A camera turret hangs under this piece, which itself floats on rubber in a drone's nose. Datum: the turret's pan axis; x sideways, y forward.

- Four rubber dampers at (±20, ±14), with 5 mm necks and grooves for sheet about 1.5 thick.
- Pan motor below, 28 across: four M2 screws on a 19 mm circle, at 45° to the axes.
- Camera leads come down the axis through a nylon grommet that needs a 7 mm hole.
- The motor's own leads pass from above to below at x ±24, y 0, and mustn't touch.
- An M2 stop screw at (0, -17.5) takes 2.3 N sideways.
- Load: 200 g of turret at 27 g on landing, 53 N.
- Soft rubber sits in its holes, and thin leads hang close to its edges.
- 100 a year.

Everything here lies in one plane, so it is a flat laser-cut sheet with no bends. The dampers' grooves set the thickness, 1.52 mm.

Two dampers carry 26.5 N, and their lever to the motor's screws is 13.3 mm: 352 N mm. Across the screw holes 33 mm of sheet remain, which gives 28 MPa, a tenth of what 6061-T6 yields at. Plastic this thin would flex and let the picture shake.

The outline is 50 × 38 mm with 5 mm corners, leaving 2.5 mm outside each damper hole. A round ear past the rear edge leaves metal round the stop screw. Arcs of 7 mm radius bite into both sides as far as x ±20, so the motor's leads hang free and only the dampers touch the airframe.

After cutting it is tumbled, since a raw laser edge would saw through rubber and insulation.

The part in CadQuery (millimetres):

```python
"""Gimbal plate. Floats on the dampers; the pan motor's leads come down through the notches in its sides."""

import math
import cadquery as cq

M2_HOLE = 2.4
PAN_MOTOR_BASE_CIRCLE = 19
PAN_STOP_R, PAN_STOP_ANGLE = 17.5, -90
DAMPER_X, DAMPER_Y, DAMPER_NECK = 20, 14, 5
GIMBAL_PLATE_T = 1.52
GROMMET_D = 7


def damper_places():
    return [(x * DAMPER_X, y * DAMPER_Y) for x in (-1, 1) for y in (-1, 1)]


def stop_place(r, angle):
    a = math.radians(angle)
    return (r * math.cos(a), r * math.sin(a))


stop_tab = (
    cq.Workplane("XY")
    .pushPoints([stop_place(PAN_STOP_R, PAN_STOP_ANGLE)])
    .circle(3.5)
    .extrude(GIMBAL_PLATE_T)
)

result = (
    cq.Workplane("XY")
    .rect(2 * DAMPER_X + 10, 2 * DAMPER_Y + 10)
    .extrude(GIMBAL_PLATE_T)
    .edges("|Z")
    .fillet(5)
    .union(stop_tab)
    .faces(">Z")
    .workplane(origin=(0, 0, GIMBAL_PLATE_T))
    .pushPoints([(-DAMPER_X - 7, 0), (DAMPER_X + 7, 0)])
    .hole(2 * 7)
    .pushPoints([(0, 0)])
    .hole(GROMMET_D)
    .pushPoints(damper_places())
    .hole(DAMPER_NECK)
    .polarArray(PAN_MOTOR_BASE_CIRCLE / 2, 45, 360, 4)
    .hole(M2_HOLE)
    .pushPoints([stop_place(PAN_STOP_R, PAN_STOP_ANGLE)])
    .hole(M2_HOLE)
)
```
